A toy puppy's face needs a red tongue as a separate piece, since the face itself is white and paint would be chewed off. It sits in a recess of the face shell, about 20 × 15 mm, with a flat floor that leans back about 20° toward the top. The face bulges round it, so the recess is 1 mm deep at its upper corners, about 2 mm at the sides and the foot, and about 3 mm under the middle of the lip. From the inside of the head there is access to the middle of the recess, and the shell can be shaped to suit down to 7 mm below the recess floor. Children under three will mouth it, pick at its edge and try to pull it out; it must hold 90 N for ten seconds. 100,000 toys a year, with one tongue each.

The tongue is a small part that must never come loose, so it is held mechanically from inside the head, where a child cannot reach. It is moulded in red ABS.

The outline fills the recess with 0.1 to 0.15 mm of play all round, and the edge stands about 0.5 mm proud at the upper corners only. Elsewhere it lies about 0.5 mm below the face, and about 1.5 mm below it under the middle of the lip, which leaves little to pick at. The top is a soft dome with a furrow down the middle.

On its back stands a stud, 4.3 mm across and 4.5 mm long, with a pilot for a 2.2 mm screw. The shell needs a socket for it with a 1.5 mm floor, so a 6.5 mm screw has 5 mm of thread in the stud. A pull of 90 N on the section round the thread gives 90/10.7 = 8 MPa. About 2 mm of plastic remains over the pilot, so the screw cannot show.

With at most about 4 mm of thickness the piece stays solid.

The part in CadQuery (millimetres):

```python
"""Tongue, drawn in its place on the head: x across, y up, z out of the face.

The stud runs along z, and the back leans about 20 degrees from square to it. The origin lies in the neck, 35.5 mm below the stud's axis and about 46 mm behind its end.
"""

import math
import cadquery as cq
from cadquery import Vector

UP, DOWN = Vector(0, 0, 1), Vector(0, 0, -1)
DRAFT = 0.7
LEAST_DRAFT = 0.55
LEAD = 0.3
SKIRT, SKIN_DRAFT, SKIN_FIT = 3, 0.04, 0.05  # a sculpted skin runs on past its parting, and leans in from it
SMALL_PILOT = 1.7
SMALL_BOSS = 4.4
HEAD = ((0, 11.2, 3.8), (18, 11.6, 3.8), (36, 13.2, 3.5), (51, 18.5, 3), (54.3, 32, 2.5), (49.5, 49, 2.2), (44, 68, 2.2), (36, 84, 2.1), (20, 94.5, 2.1), (0, 97.5, 2.1))
FACE_CROWN = (0, 58)
FACE_HIGH = 41
FACE_SWELLS = ((0, 22, 44, 21, 19), (0, 84, 35, 12, -2), (0, 57.7, 11.5, 6.5, 16.2), (0, 48.8, 19, 7, 10.3, 5.6, 4.2), (0, 45.5, 3.6, 4, -2))  # jaw, forehead, muzzle, lip, cleft
FACE_PAIRS = ((19, 65, 15, 13, -4.5), (32, 41, 17, 10, 5.5), (22, 66, 10, 10, 2), (9, 49, 7, 5, 2))  # eye socket, cheek, eyeball, jowl
CLEFT, DIMPLES = ((0, 49, 2, 4, -1.1),), ((18.5, 47, 2.6, 2.6, -1.2), (15.5, 43.5, 2.6, 2.6, -1), (13, 40, 2.4, 3, -1))  # in the outside only
OUTLINE = ((5, 42.4), (0, 43.4), (-5, 42.4), (-9.8, 40.8), (-9.8, 34.5), (-7, 29.8), (0, 28.3), (7, 29.8), (9.8, 34.5), (9.8, 40.8))
AT, RISE = (0, 35.5), 2.6
FURROW = ((0, 38.5, 2.6, 7, -0.9),)  # down the middle of the tongue
INLAY_SUNK = 1
INLAY_STUD = 4.5


def turned(at, *profile):
    """A round body upward from at, through (diameter, distance) pairs."""
    points = [(0, profile[0][1]), *((d / 2, z) for d, z in profile), (0, profile[-1][1])]
    return cq.Workplane("XZ", origin=at.toTuple()).polyline(points).close().revolve(360, (0, 0), (0, 1))


def drafted(d, length, draft=DRAFT):
    return d + 2 * length * math.tan(math.radians(draft))


def boss(tip, d, length):
    """A post, d across at its tip, that widens toward its root."""
    return turned(tip, (d, 0), (drafted(d, length), length))


def pilot(mouth, d, depth, true_at=3):
    """A drafted hole with a lead-in; d holds at the depth true_at."""
    return turned(mouth, (d + 2 * LEAD, 0), *((drafted(d, true_at - z, LEAST_DRAFT), z) for z in (LEAD, depth)))


def smooth_loop(points, count):
    curve = cq.Edge.makeSpline([Vector(*p) for p in points], periodic=True)
    return [curve.positionAt(k / count) for k in range(count)]


def swelling(p, x, y, reach_x, reach_y, rise, lip=0, smile=0):
    """A soft bump. With lip it falls off sharply below, along a line that curls up by smile."""
    across, along = (p.x - x) / reach_x, p.y - y - smile * ((p.x - x) / reach_x) ** 2
    fall = across ** 4 + (along / reach_y if along > 0 else (along / lip) ** 2) ** 2 if lip else across ** 2 + (along / reach_y) ** 2
    return rise * math.exp(-fall)


def contours(outline, crown, height, swells=(), count=96, steps=28, skirt=SKIRT):
    """Contour lines of a half shell, from under its outline up to its crown. Fullness 2 is an ellipse, 4 nearly square."""
    centre, loop, span = Vector(*crown), smooth_loop(outline, count), count // 10
    rim = [Vector(p.x, p.y, 0) - centre for p in loop]
    eased = [sum((rim[(j + k) % count] for k in range(-span, span + 1)), Vector()) / (2 * span + 1) for j in range(count)]

    def rise(p):
        return height + sum(swelling(p, *swell) for swell in swells)

    rings = [[centre + p + (p.normalized() * SKIN_DRAFT + DOWN) * (skirt * k / 4) for p in rim] for k in (4, 3, 2, 1)]
    for k in range(steps):
        c, s, ring = math.cos(k / steps * math.pi / 2), math.sin(k / steps * math.pi / 2), []
        for p, q, point in zip(rim, eased, loop):
            full = point.z or 2.5
            r, h = (x / (c ** full + s ** full) ** (1 / full) for x in (c, s))
            spot = centre + (p * r + q * (1 - r)) * (r * (1 - SKIN_DRAFT * height * h / p.Length))
            ring.append(spot + UP * (h * rise(spot)))
        rings.append(ring)
    return rings + [[centre + UP * rise(centre)] * count]


def skin(rings):
    """A solid with a smooth skin through its contours."""
    face = cq.Face.makeSplineApprox([ring + ring[:1] for ring in rings], tol=SKIN_FIT, minDeg=3)
    rims = [rim for rim in face.Edges() if rim.IsClosed() and rim.Length() > 1]
    caps = [cq.Face.makeFromWires(cq.Wire.assembleEdges([rim])) for rim in rims]
    return cq.Solid.makeSolid(cq.Shell.makeShell([face, *caps]))


def skin_height(solid, point):
    inside = cq.Edge.makeLine(point, point + UP * 100).intersect(solid)
    return max(v.Z for v in inside.Vertices())


def seat(solid, outline):
    """The slanting plane that lies just under a skin all round an outline, as a function that lifts points onto it."""
    loop = smooth_loop(outline, 12)
    heights = [skin_height(solid, p) for p in loop]
    middle = sum(loop, Vector()) / len(loop)
    us, vs = [p.x - middle.x for p in loop], [p.y - middle.y for p in loop]

    def dot(a, b):
        return sum(i * j for i, j in zip(a, b))

    spread = dot(us, us) * dot(vs, vs) - dot(us, vs) ** 2
    du = (dot(us, heights) * dot(vs, vs) - dot(vs, heights) * dot(us, vs)) / spread
    dv = (dot(vs, heights) * dot(us, us) - dot(us, heights) * dot(us, vs)) / spread
    level = min(h - du * p.x - dv * p.y for p, h in zip(loop, heights))
    return lambda p, up=0: Vector(p.x, p.y, p.z + up + level + du * p.x + dv * p.y)


def pebble(outline, lift, crown, rise, up, skirt, swells=()):
    """A dome on a pebble outline, with its rim up above the seat and a skirt under it."""
    return skin([[lift(p, up) for p in ring] for ring in contours(outline, crown, rise, swells, 48, 16, skirt)])


SEAM = HEAD + tuple((-y, z, full) for y, z, full in HEAD[-2:0:-1])


def face_skin():
    def paired(swells):
        return tuple((k * y, *rest) for y, *rest in swells for k in (1, -1))

    swells = FACE_SWELLS + paired(FACE_PAIRS) + CLEFT + paired(DIMPLES)
    return skin(contours(SEAM, FACE_CROWN, FACE_HIGH, swells, 120, 56))


lift = seat(face_skin(), OUTLINE)
end = lift(Vector(*AT), -INLAY_SUNK - INLAY_STUD)

result = (
    cq.Workplane(obj=pebble(OUTLINE, lift, AT, RISE, 0.5, INLAY_SUNK + 0.5, FURROW))
    .union(boss(end, SMALL_BOSS - 0.1, INLAY_SUNK + INLAY_STUD + 0.5))  # the root ends inside the dome
    .cut(pilot(end, SMALL_PILOT, 5.7))
)
```
